- Front cover of a lifter's turning head. It keeps grease in the gear housing, and broken glass away from everything within 200 mm of the turning axis.
- Datum: the turning axis on the housing's front face.
- Hub: 190 mm diameter, turning at 10 degrees/s. Its 3 mm cord seal sits in a groove of 185.2 mm root, centred 6 mm ahead of the datum.
- Hub flange: turns 14 mm ahead of the datum.
- Housing screws: M5 from behind on a 210 mm circle, at 22.5, 67.5, 112.5, 157.5, 202.5 and 337.5 degrees. They stand out 7 mm.
- Pins: 4 mm, standing out 7 mm, 101.5 mm above and 101.5 mm left of the axis.
- It hangs ahead of the front wheels, so weight counts.
- Ten a year.

The plate may use 12 of the 14 mm in front of the housing, leaving 2 mm to the turning flange. It needs that thickness near the hub. The seal runs on the bore, and the M5 threads must end blind: their drill holes go 9.8 mm deep, so grease finds no way out.

The bore is 190.4 mm. From the groove's root that leaves 2.6 mm for the 3 mm cord, a squeeze of 13 percent.

Further out the plate is only a shield. A ring pocket in the back, 232 to 384 mm in diameter and 8 mm deep, leaves a 4 mm skin and saves 1.6 kg.

The outline is an octagon, 404 mm across flats with 25 mm corner radii, so it covers the 200 mm asked for all round. It is routed from 6061-T6 plate, turned over to break the front edges, and anodised.

The model, in CadQuery:

```python
"""Head plate, lying on its back: z runs forward from the housing's front face, y is the brief's above and -x its left."""

import math
import cadquery as cq

PITCH = {3: 0.5, 4: 0.7, 5: 0.8, 6: 1, 8: 1.25, 10: 1.5, 12: 1.75}
TIGHT = 0.02


def pilot(kind, d, depth):
    """Diameter and depth of the drill that goes before a tap or a reamer."""
    if kind == "tapped":
        return round(d - PITCH[d], 1), depth + 2 * PITCH[d]
    return round(d) - (0.25 if d > 13 else 0.15), depth + 1


def circle_of(d, count, start=0):
    turns = [math.radians(start + 360 * k / count) for k in range(count)]
    return [(d / 2 * math.cos(a), d / 2 * math.sin(a)) for a in turns]


HOUSING_CORNER = 44
PLATE_FLATS = 404
PLATE_T = 12
PLATE_R = 25
PLATE_EDGE, PLATE_BREAK = 1, 0.5  # chamfers of the back, and of the front and the pocket
PLATE_SPOTS = [p for p in circle_of(210, 8, 22.5) if p[1] > -HOUSING_CORNER]
PLATE_DOWELS = [(0, 101.5), (-101.5, 0)]
PLATE_POCKET = (232, 384, 8)  # a ring in the back saves weight ahead of the axle: diameters, depth
PIN_D = 4
PIN_DEEP = 7
PLATE_HOLES = [("tapped", PLATE_SPOTS, 5, 8.2), ("reamed", PLATE_DOWELS, PIN_D + TIGHT, PIN_DEEP + 1)]
HUB_D = 190
PLATE_BORE = HUB_D + 0.4


def drill(body, *tables):
    for kind, spots, d, depth in tables:
        for drill_d, drill_depth in ((d, depth), pilot(kind, d, depth)):
            body = body.cut(cq.Workplane("XY").pushPoints(spots).circle(drill_d / 2).extrude(drill_depth))
    return body


plate = (
    cq.Workplane("XY")
    .polyline(circle_of(PLATE_FLATS / math.cos(math.pi / 8), 8, 22.5))
    .close()
    .extrude(PLATE_T)
    .edges("|Z")
    .fillet(PLATE_R)
    .cut(cq.Workplane("XY").circle(PLATE_BORE / 2).extrude(PLATE_T))
)
plate = plate.faces("<Z").edges().chamfer(PLATE_EDGE)
plate = plate.faces(">Z").edges().chamfer(PLATE_BREAK)

pocket = cq.Workplane("XY").circle(PLATE_POCKET[1] / 2).circle(PLATE_POCKET[0] / 2).extrude(PLATE_POCKET[2])
plate = (
    plate.cut(pocket)
    .faces("<Z")
    .edges("%CIRCLE")
    .filter(lambda e: e.radius() > PLATE_POCKET[0] / 2 - 1)
    .chamfer(PLATE_BREAK)
)

result = drill(plate, *PLATE_HOLES)
```
